A drone's 1.55 kg battery is strapped down in a printed nylon tray that is a little larger than the pack, because packs vary in size. Two liners between pack and tray must stop it from sliding in that spare room.

- Pack: flat underside, 78 x 168 mm, in a smooth plastic sleeve.
- Tray: two recesses in its floor, each 14.6 x 150.6 mm and 0.4 mm deep.
- Each recess has two 7 mm holes, 50.6 mm either side of its middle and 0.4 mm off its long centre line. A key goes down through them to screws below, with the liner in place.
- Fixing: thin double-sided tape holds each liner down in its recess, so that it stays there when the pack is lifted out.
- Hard landing: 46 N from the pack, shared by both liners.
- Up to 40 °C, some damp.
- 160 a year.

Grip is the whole job, so the liner is rubber: EPDM, which stands damp and warmth. It is a flat shape, laser cut from 1 mm sheet.

At 14 x 150 mm it drops into the recess with 0.3 mm to spare on every side, and the recess stops it from creeping sideways. The thickness leaves 0.6 mm standing above the tray's floor, so the strap presses the pack on rubber and not on nylon.

Two liners give about 4,000 mm². The 46 N of a hard landing is then only 0.01 MPa, too little to flatten them.

Two 7 mm holes match those in the tray, so the screws below can be reached without peeling the liner off. The corners are rounded to 2 mm.

CAD program (CadQuery, mm):

```python
"""Battery pad. The strap presses the pack on two of these, and it doesn't slide in its play."""

import math
import cadquery as cq

ARM_ANGLES = (45, 135, 225, 315)  # front right, front left, rear left, rear right
CLAMP_BOLT = 15.5
CLAMP_RADII = (56, 98)
GRIP_PAD = (14, 150, 1)
GRIP_PAD_X = 29


def sin(degrees):
    return math.sin(math.radians(degrees))


def cos(degrees):
    return math.cos(math.radians(degrees))


def polar(angle, along, across=0.0):
    return along * cos(angle) - across * sin(angle), along * sin(angle) + across * cos(angle)


CLAMP_HOLES = [polar(a, r, s * CLAMP_BOLT) for a in ARM_ANGLES for r in CLAMP_RADII for s in (-1, 1)]

x, y = min(h for h in CLAMP_HOLES if min(h) > 0)
pad = (
    cq.Workplane("XY")
    .box(*GRIP_PAD, centered=(True, True, False))
    .edges("|Z")
    .fillet(2)
    .faces(">Z")
    .workplane(origin=(0, 0, 0))
    .pushPoints([(x - GRIP_PAD_X, -y), (x - GRIP_PAD_X, y)])
    .hole(2 * 3.5)
)

result = pad
```
